Needed: a mount that holds an ultrasonic range sensor in a slot of a robot's white outer shell and closes that slot neatly.

- Datum: the shell's outer surface at the slot's centre.
- The slot is 63 x 22 with round ends. The shell is 3 thick and bowed along the slot, with a radius of 200 to 250.
- The sensor has two round eyes, 16 across, 26 apart and 12 high, on a board of 61 x 20 x 1.6 with two screw holes 55 apart.
- The eyes look square out of the shell. They must not stand proud, and nothing may cover them.
- The sensor can be changed from inside; nothing may be fastened from outside.
- Loads: the sensor's 9 g and a prodding finger.
- Indoors, 120 a year.

A plug with a flange behind it does both jobs: it fills the slot and is bonded to the shell's back. Printed PA12 suits the bowed faces and needs no tool.

The plug is 62.5 x 21.5, so 0.25 is left all round, and its face is crowned at 215 to run on with the shell. Printed PA12 scatters by some 0.3 either way: with only 0.1 left all round, a large plug would be 0.1 too big for the slot and its edge would need filing. With 0.25 the largest still has 0.2 to spare in length and width, and the smallest leaves a seam of 0.4. The flange is 70 x 29 and overlaps the shell by 3.5 on every side; the glue there, on some 570 mm², holds the plug against a prodding finger. Its top lies 3.2 deep, which leaves 0.2 for glue in the middle. It is crowned at 170, tighter than the shell's back, so the gap grows to between 0.7 and 1.35 at the two ends: the glue must be a thick one that fills such a gap.

The back is flat, 14 behind the surface. With the board on it, the 12 high eyes end 2 below the crown. Their bores are 16.5, with 9.5 of material between them. Two holes of 1.7, 7 deep and 55 apart, take small tapping screws from inside.

CAD program (build123d, mm):

```python
"""Sonar housing."""

from build123d import *

WALL = 3  # formed shells
GLUE = 0.1  # bond line
SLOT_PLAY = 0.25  # all round the plug, as printed PA12 scatters by 0.3 either way
SONAR_SLOT = (63, 22)
SONAR_EYES = 26


def both(*points):
    """The points, left then right of the middle plane."""
    return [(side * x, y) for x, y in points for side in (-1, 1)]


UNDER = (Align.CENTER, Align.CENTER, Align.MAX)
SONAR_BACK, SONAR_EARS = -14, 55
SONAR_SEAT = Plane.XY.offset(SONAR_BACK)


def holes(points, d, plane=Plane.XY, deep=None):
    """Drills the piece in hand at the points of a plane: right through, or so deep under the plane."""
    reach = deep or 2000
    with Locations(*[plane.location * Pos(x, y) for x, y in points]):
        Cylinder(d / 2, reach, align=UNDER if deep else Align.CENTER, mode=Mode.SUBTRACT)


def skin_plug(slot, flange, deep, bond=2 * GLUE):
    """Fills a slot in the skin, with a flange that is bonded behind it; both are crowned to suit."""
    with BuildPart() as plug:
        for (wide, high), crown, face in (([s - 2 * SLOT_PLAY for s in slot], 215, 0), (flange, 170, -WALL - bond)):
            with BuildPart():
                with BuildSketch(Plane.XY.offset(-deep)):
                    SlotOverall(max(wide, high), min(wide, high), rotation=90 * (high > wide))
                extrude(amount=deep + 6)
                with Locations((0, 0, face - crown)):
                    Cylinder(crown, 60, rotation=(90, 0, 0), mode=Mode.INTERSECT)
    return plug.part


slot = SONAR_SLOT
seat = SONAR_SEAT

with BuildPart() as housing:
    add(skin_plug(slot, [s + 7 for s in slot], 30))
    split(bisect_by=seat)
    holes(both((SONAR_EYES / 2, 0)), 16.5, seat)
    holes(both((SONAR_EARS / 2, 0)), 1.7, seat.offset(7), 7)

result = housing.part
```
